One gear has to take the drive round a right angle to the drill of a solar toy. It runs loose on a fixed 1.5 mm steel pin. Measure along the pin from the drill's axis, which crosses the pin's axis squarely.

Bosses at 2.25 and 7.55 limit the gear. A fixed post, also ending at 7.55, stands behind it, 6 mm from the pin towards the drill.

Driver: 40 teeth, module 0.5, profile shift −0.3, 17.5 mm from the pin, lying between 5.1 and 7.4. Driven: a pinion of 10 teeth, module 0.8, shift +0.25, tip radius 4.92, starting 5.3 mm from the pin's axis. It must turn 1.5 times as fast as this gear.

At motor stall the gear passes 10 mN·m. A child twisting the drill against held wheels puts 0.22 N·m on the pinion; tell me how far you get. Little grease, 100,000 a year.

Thirty spur teeth of module 0.5 fit the 17.5 mm centre distance: 0.5 × (40 + 30)/2. Fifteen face teeth give the step of 1.5 to the 10-tooth pinion.

The face teeth lie between radii 5.8 and 6.9. Further in than about 5.6 the pinion's involute ends; further out the spur teeth begin. Their tips stand 3.4 mm from the drill's axis, so they engage 4.92 − 3.4 = 1.5 mm deep.

Acetal runs on steel with little grease, and moulding makes both rows of teeth in one piece. The bore is 1.65 mm, 5 mm long, with a lead-in. The back is hollowed 1 mm deep to even out the wall and to sink the gate; the rim left round it bears on the post, so the mesh cannot rock open.

At stall the face teeth carry 10/6.35 = 1.6 N. The twisted drill would put 223/4.2 = 53 N on them. I expect them to bear about half of that, so this case is missed. Between radius 5.6 and the spur teeth there is no room for face teeth twice as strong. So the drill must be made to slip in its shaft at about 0.05 N·m: well above the 10/1.5 = 6.7 mN·m that reaches it at motor stall, and under half of the 0.11 N·m that these teeth should bear.

The part in CadQuery (millimetres):

```python
"""Crown gear. z runs along the pin, away from the drill's axis, and starts 2.4 mm from that axis; the drill lies towards -x."""

from math import acos, cos, degrees, pi, radians, sin, tan
import cadquery as cq


def polar(radius, angle):
    return radius * cos(radians(angle)), radius * sin(radians(angle))


WALL = 1.0
DRAFT = 1.0
FINE_MODULE, FINE_BACKLASH = 0.5, 0.1
PINION_SHIFT = 0.3
CROWN_SPUR_TEETH, CROWN_TEETH, DRILL_TEETH = 30, 15, 10
DRILL_MODULE, DRILL_SHIFT = 0.8, 0.25
COMPOUND_LENGTH = 5.0
CROWN_AT = 2.4
CROWN_TIP, CROWN_ROOT, CROWN_IN, CROWN_OUT = 3.4, 5.1, 5.8, 6.9  # face teeth: from the drill's axis, and from their own
OUTPUT_WIDTH = CROWN_AT + COMPOUND_LENGTH - CROWN_ROOT
PIN_D = 1.5
FINE_PLAY = 0.15


def involute(angle):
    return tan(angle) - angle


def gear(plane, module, teeth, backlash, shift=0.0, addendum=1.0):
    """The outline of a 20 degree spur gear, with a tooth on +x. Each gear of a pair gives half the backlash."""
    pressure, pitch = radians(20), module * teeth / 2
    base, tip, root = pitch * cos(pressure), pitch + module * (addendum + shift), pitch - module * (1.25 - shift)
    thick = module * (pi / 2 + 2 * shift * tan(pressure)) - backlash / 2
    foot = max(base, root)
    radii = [foot + (tip - foot) * f for f in (0, 0.1, 0.35, 0.65, 1)]
    spread = [degrees(thick / pitch / 2 + involute(pressure) - involute(acos(base / r))) for r in radii]
    step = 360 / teeth
    profile = plane.moveTo(*polar(foot, -spread[0]))
    for k in range(teeth):
        middle = k * step
        up, down = ([polar(r, middle + way * s) for r, s in zip(radii, spread)] for way in (-1, 1))
        floor = [polar(root, middle + a) for a in (spread[0], step / 2, step - spread[0])]
        profile = (
            profile.spline(up[1:], includeCurrent=True)
            .lineTo(*down[-1])
            .spline(down[-2::-1], includeCurrent=True)
        )
        if foot > root:
            profile = profile.lineTo(*floor[0])
        profile = profile.threePointArc(floor[1], floor[2])
        if foot > root:
            profile = profile.lineTo(*polar(foot, middle + step - spread[0]))
    return profile.close()


def crown_tooth(radius):
    """A face tooth at that radius: the rack which the drill's pinion rolls on there."""
    standard, rolling = radians(20), radius * DRILL_TEETH / CROWN_TEETH
    pressure = acos(DRILL_MODULE * DRILL_TEETH / 2 * cos(standard) / rolling)
    gap = 2 * rolling * ((pi / 2 + 2 * DRILL_SHIFT * tan(standard)) / DRILL_TEETH + involute(standard) - involute(pressure)) + FINE_BACKLASH / 2
    half = [(h - CROWN_AT, (2 * pi * radius / CROWN_TEETH - gap) / 2 + (h - rolling) * tan(pressure)) for h in (CROWN_TIP, CROWN_ROOT - 0.6)]
    half.append((CROWN_ROOT - CROWN_AT, half[1][1] + 0.02))
    points = [(radius, w, z) for z, w in half] + [(radius, -w, z) for z, w in half[::-1]]
    return cq.Wire.makePolygon([cq.Vector(*p) for p in points], close=True)


tooth = cq.Solid.makeLoft([crown_tooth(r) for r in (CROWN_IN, (CROWN_IN + CROWN_OUT) / 2, CROWN_OUT)], True)
teeth = (
    cq.Workplane("XY")
    .polarArray(0, 180 + 180 / CROWN_TEETH, 360, CROWN_TEETH)
    .eachpoint(lambda loc: tooth.moved(loc))
)

spur = gear(
    cq.Workplane("XY", origin=(0, 0, CROWN_ROOT - CROWN_AT)),
    FINE_MODULE, CROWN_SPUR_TEETH, FINE_BACKLASH, PINION_SHIFT, 0.9,
).extrude(OUTPUT_WIDTH)

# cores the back and holds the gate
core = (
    cq.Workplane("XY", origin=(0, 0, COMPOUND_LENGTH))
    .circle(10.4 / 2)
    .workplane(offset=-WALL)
    .circle(10.4 / 2 - WALL * tan(radians(DRAFT)))
    .loft(ruled=True)
)
hub = cq.Workplane("XY").circle(3.8 / 2).extrude(COMPOUND_LENGTH)

# a running bore for a gear pin, with a lead-in at the end that goes on first
crown = (
    spur.cut(core)
    .union(hub)
    .union(teeth)
    .faces(">Z")
    .workplane(origin=(0, 0, COMPOUND_LENGTH))
    .cskHole(PIN_D + FINE_PLAY, PIN_D + FINE_PLAY + 0.6, 90)
)

result = crown
```
